Pleated filter frames are built from four aluminium rails that meet in 45 degree mitres. The mitres alone cannot be trusted to be airtight, so every outside corner needs a cover that seals and ties the joint.

- Frame height is 149 mm. The outer faces meet at 90 degrees.
- Each face is recessed 1.0 mm between two lips, which take up 4.2 mm at the top and 4.2 mm at the bottom.
- Nothing may stand out beyond the lips, because the frame slides past fixed guides with little more than 1 mm of room.
- Vacuum inside can reach 12 kPa; a frame weighs about 7 kg.
- Four corners a frame, four frames a machine: 4800 a year.

The 1.0 mm recess settles the thickness. Aluminium of 0.61 mm on 0.15 mm of glue stands 0.76 mm high, so it stays 0.24 mm below the lips and cannot catch on a guide. A 0.91 mm sheet would already stand proud.

The lap is an equal angle with 39 mm legs, laser cut from 5052 sheet and bent once. It is 140 mm long, which leaves 0.3 mm to the lip at each end. Each leg gives more than 5000 mm² of glue area, so the bond ties the two rails together as well as covering the mitre. Outside air pressure pushes it onto the joint. The lap leaves the last 4.5 mm of the mitre bare at each end, at the lips, so the mitre faces are glued too, over their whole section, when the rails are joined, and that glue seals there.

5052-H32 takes the tight bend, with an inside radius equal to the thickness, and the bend follows the square corner closely. On 0.15 mm of glue the frame's sharp corner would still run 0.04 mm into the bend, so the fitter breaks its edge by 0.2 mm before the lap goes on, which leaves at least 0.08 mm for glue there. The model below draws only the lap; the glued mitre faces and the broken edge are work on the frame. There are no holes, because any hole would be another leak.

The part in build123d (millimetres):

```python
"""Corner lap, lying down: the frame's height runs along y, and the legs point to +x and +z from the outside corner.
It goes onto a frame whose mitre faces are glued, and whose corner edge is broken by 0.2."""

from build123d import *

SHEET = 1.21  # 18 gauge
RELIEF = 2
FILTER_H = 149
LIP_H = 4.2
LAP_LEG = 39
LAP_T = 0.61
LAP_GAP = 0.3
SIGNS = (-1, 1)


def plate(length, width, t, at=(0, 0), radius=0, mode=Mode.ADD):
    with BuildSketch() as outline, Locations(at):
        RectangleRounded(length, width, radius) if radius else Rectangle(length, width)
    extrude(outline.sketch, t, mode=mode)


def profile(corners):
    """Draws an outline in the open sketch; a corner is (x, y) or (x, y, radius)."""
    with BuildSketch(mode=Mode.PRIVATE) as outline:
        Polygon(*(corner[:2] for corner in corners), align=None)
        for x, y, radius in (corner for corner in corners if len(corner) == 3):
            fillet(outline.vertices().sort_by_distance((x, y))[0], radius)
    add(outline.sketch)


def edge(x, y, heading, on=Plane.XY):
    """Where a bend starts on the face of a sheet: the middle of its line, and the way out of the sheet in degrees."""
    return Plane(on.location * Pos(x, y) * Rot(0, 0, heading))


def fold(start, width, leg, t=SHEET, angle=90, radius=None, outline=None, relieved=False):
    """A bend toward +z of start, and a flat leg, which may have an outline. Gives the edge at the end of the leg."""
    outer = (radius or t) + t
    if relieved:
        with BuildSketch(start) as notch:
            Rectangle(3 * t, width, align=(Align.MIN, Align.CENTER))
            with Locations(*((t, s * (width + RELIEF) / 2) for s in SIGNS)):
                SlotCenterToCenter(3 * t, RELIEF)
        extrude(notch.sketch, t, mode=Mode.SUBTRACT)
    with BuildSketch(Plane(start.origin, x_dir=start.y_dir, z_dir=start.x_dir)) as section:
        Rectangle(width, t, align=(Align.CENTER, Align.MIN))
    revolve(section.sketch, Axis(start.origin + start.z_dir * outer, -start.y_dir), angle)
    face = Plane(start.location * Pos(0, 0, outer) * Rot(0, -angle, 0) * Pos(0, 0, -outer))
    with BuildSketch(face) as flat:
        profile(outline) if outline else Rectangle(leg, width, align=(Align.MIN, Align.CENTER))
    extrude(flat.sketch, t, dir=face.z_dir)
    return edge(leg, 0, 0, face)


length = FILTER_H - 2 * (LIP_H + LAP_GAP)
leg = LAP_LEG
t = LAP_T

with BuildPart() as part:
    plate(leg - 2 * t, length, t, (leg / 2 + t, 0))
    fold(edge(2 * t, 0, 180), length, leg - 2 * t, t)

result = part.part
```
